Two status LEDs sit behind a drive tray, and their signals must show separately at its front. The tray has no power. Datum: x from the tray's middle, y rearward from the back of the tray's front channel, z from the drive's base.

The LEDs are at x -36.9, y 110, z 8.9 and 11.7. The front windows, 2.2 wide and 2.0 high, are at x -34, z 3.3 and 11.7, and the face around them is at y -16.7. Between them runs a steel rail 0.8 thick, its outer face at x -35.9, with a ledge on top at z 8; the rail ends at y 105.5. The ledge is cut away from y 49.5 to 56.5 and behind y 95.5. There the rail has 1.9 holes at y 53 and 99, z 3, countersunk to 2.8 on the inside. Below the ledge nothing may pass x -37.2, and the drive needs the rail's inner face flush. 300,000 a year; no glue.

Light has to travel 127 mm and turn slightly, so this is clear PC from a polished mould. Both paths are one moulding, each 2 wide and, along the rail, 1.6 to 1.7 high with a gap of 1.1 to 1.2 between them. Six bridges no more than 1.0 long hold them together, which leaves little room for light to cross; the mixing is still to be tested.

The paths run straight along the rail's ledge. At the front both step inward to x -34, and the lower one drops 5.6 to its window. These bends turn 24 to 27 degrees at 5 mm radius, gentle enough to keep most of the light inside.

Two flat lugs, 5.6 wide and 1 thick, reach down through the gaps in the ledge and stay 0.3 inside the x limit. Each has a 1.6 peg, which is heat-staked into the countersink and ends flush with the rail's inner face. A rib 0.9 high runs along the upper path.

Without draft, the polished sides of the paths, bridges and rib would drag in the mould over their 2 mm width. They have 1 degree, narrowing away from the rail. It starts at the inner side of the front ends, which are 1.8 high there and fit their windows. At the outer side of the long run it has taken 0.09 off each side, so that run has about 8% less section than straight sides would give.

The part in CadQuery (millimetres):

```python
"""Light pipe."""

import math

import cadquery as cq

SHEET = 0.8
HEIGHT = 15
MID = HEIGHT / 2
RAIL_IN = 35.1  # SFF-8201: the drive is 69.85 +-0.25 wide
HOLE_Z = 3
RAIL_H = 8
RAIL_OUT = RAIL_IN + SHEET
PEGS = [(53, HOLE_Z), (99, HOLE_Z)]
PEG_D = 1.6
PEG_SINK_D = 2.8
FACE = -17
PANEL_DEPTH = 0.3
LAMP_X = -34
LAMP_Z = 4.2
PIPE_W, PIPE_H, PIPE_END, PIPE_BEND_R = 2, 1.8, 109, 5
PIPE_X = -RAIL_OUT - PIPE_W / 2
PIPE_FRONT, PIPE_LOW, PIPE_HIGH = FACE + PANEL_DEPTH, RAIL_H + PIPE_H / 2, MID + LAMP_Z
PIPE_PLAN = [(FACE, LAMP_X), (-2.2, LAMP_X), (4.2, PIPE_X), (PIPE_END + 1, PIPE_X)]  # (y, x)
PIPE_DROP = [(PIPE_FRONT, MID - LAMP_Z), (-13, MID - LAMP_Z), (-2, PIPE_LOW), (PIPE_END, PIPE_LOW)]  # lower path
BRIDGES, BRIDGE_L = (11, 27, 53, 66, 81, 107), 1.1  # too short for a guided ray to cross to the other path
PADDLE_L, PADDLE_Z = 4, 5.5  # a flat paddle under the lower inlet
RIB_Y0, RIB_Y1, RIB_H, RIB_DIP = 3.5, 103, 0.9, 81
LUG_W, LUG_RAMP, PEG_L = 5.6, 30, 1.3  # the lugs, and their pegs before staking
PIPE_DRAFT = 1  # degrees; the mould opens along x


def band(plane, path, width):
    """Draws a strip along two parallel runs and the slope between them, with round bends."""
    (u0, v0), (u1, v1), (u2, v2), (u3, v3) = path
    slope = math.atan2(v2 - v1, u2 - u1)
    du, dv = math.cos(slope), math.sin(slope)
    reach = PIPE_BEND_R * math.tan(abs(slope) / 2)  # from a bend's corner to the ends of its arc

    def side(h):
        return [
            (u0, v0 + h),
            (u1 - reach, v1 + h),
            (u1 + reach * du - h * dv, v1 + reach * dv + h * du),
            (u2 - reach * du - h * dv, v2 - reach * dv + h * du),
            (u2 + reach, v2 + h),
            (u3, v3 + h),
        ]

    there, back = side(width / 2), side(-width / 2)[::-1]
    strip = cq.Workplane(plane).moveTo(*back[-1])
    for p in (there, back):
        strip = (
            strip.lineTo(*p[0])
            .lineTo(*p[1])
            .tangentArcPoint(p[2], relative=False)
            .lineTo(*p[3])
            .tangentArcPoint(p[4], relative=False)
            .lineTo(*p[5])
        )
    return strip.close()


def ramped(corners, radius):
    """A pad on the rail with ramps for edges; corners are (z, y), and the lowest two are rounded."""
    shape = cq.Sketch().polygon([*corners, corners[0]]).vertices("<X").fillet(radius).reset()
    return (
        cq.Workplane("ZY", origin=(-RAIL_OUT, 0, 0))
        .placeSketch(shape)
        .extrude(PIPE_W / 2, taper=LUG_RAMP)
    )


staked = True

top = PIPE_HIGH + PIPE_H / 2
rib = top + RIB_H
land = SHEET - (PEG_SINK_D - PEG_D) / 2
peg = [(land, PEG_D / 2), (SHEET, PEG_SINK_D / 2), (SHEET, 0)] if staked else [(PEG_L, PEG_D / 2), (PEG_L, 0)]

# Two light paths and their bridges; the upper path carries a rib, rooted in its middle.
# The draft starts just beyond the inner side of the front ends, so that they fit their windows
side_plane = cq.Plane(origin=(LAMP_X + 0.6 * PIPE_W, 0, 0), xDir=(0, 1, 0), normal=(1, 0, 0))
depth = -4 * PIPE_W
lower = band(side_plane, PIPE_DROP, PIPE_H).extrude(depth, taper=PIPE_DRAFT)
upper = (
    cq.Workplane(side_plane)
    .center((PIPE_FRONT + PIPE_END) / 2, PIPE_HIGH)
    .rect(PIPE_END - PIPE_FRONT, PIPE_H)
    .extrude(depth, taper=PIPE_DRAFT)
)
ridge = (
    cq.Workplane(side_plane)
    .polyline([(RIB_Y0, PIPE_HIGH), (RIB_Y1 + 2, PIPE_HIGH), (RIB_Y1, rib), (RIB_DIP + 2, rib), (RIB_DIP + 1, top + 0.3),
               (RIB_DIP - 1, top + 0.3), (RIB_DIP - 2, rib), (RIB_Y0, rib)])
    .close()
    .extrude(depth, taper=PIPE_DRAFT)
)
pipe = upper.union(lower).union(ridge)
for y in BRIDGES:
    pipe = pipe.union(
        cq.Workplane(side_plane)
        .center(y, (PIPE_LOW + PIPE_HIGH) / 2)
        .rect(BRIDGE_L, PIPE_HIGH - PIPE_LOW)
        .extrude(depth, taper=PIPE_DRAFT)
    )
plan = band("YX", PIPE_PLAN, PIPE_W).extrude(-HEIGHT)
pipe = pipe.intersect(plan)

# The lugs lie flat on the rail, and the paddle runs on past its end in the same plane.
# All stay inside the x limit, and their edges are ramps
pipe = pipe.union(
    ramped([(PADDLE_Z, PIPE_END - PADDLE_L), (PIPE_LOW, PIPE_END - PADDLE_L), (PIPE_LOW, PIPE_END - 0.1),
            (PADDLE_Z, PIPE_END - 0.5)], 1)
)
for y, z in PEGS:
    y0, y1, foot = y - LUG_W / 2, y + LUG_W / 2, z - 2.5
    pipe = pipe.union(ramped([(foot, y0), (PIPE_LOW, y0), (PIPE_LOW, y1), (foot, y1)], 1.5))

# Pegs, heat-staked flush in the rail's countersinks
for y, z in PEGS:
    pipe = pipe.union(
        cq.Workplane("XY", origin=(-RAIL_OUT, y, z))
        .polyline([(0, 0), (0, PEG_D / 2), *peg])
        .close()
        .revolve(360, (0, 0, 0), (1, 0, 0))
    )

result = pipe
```
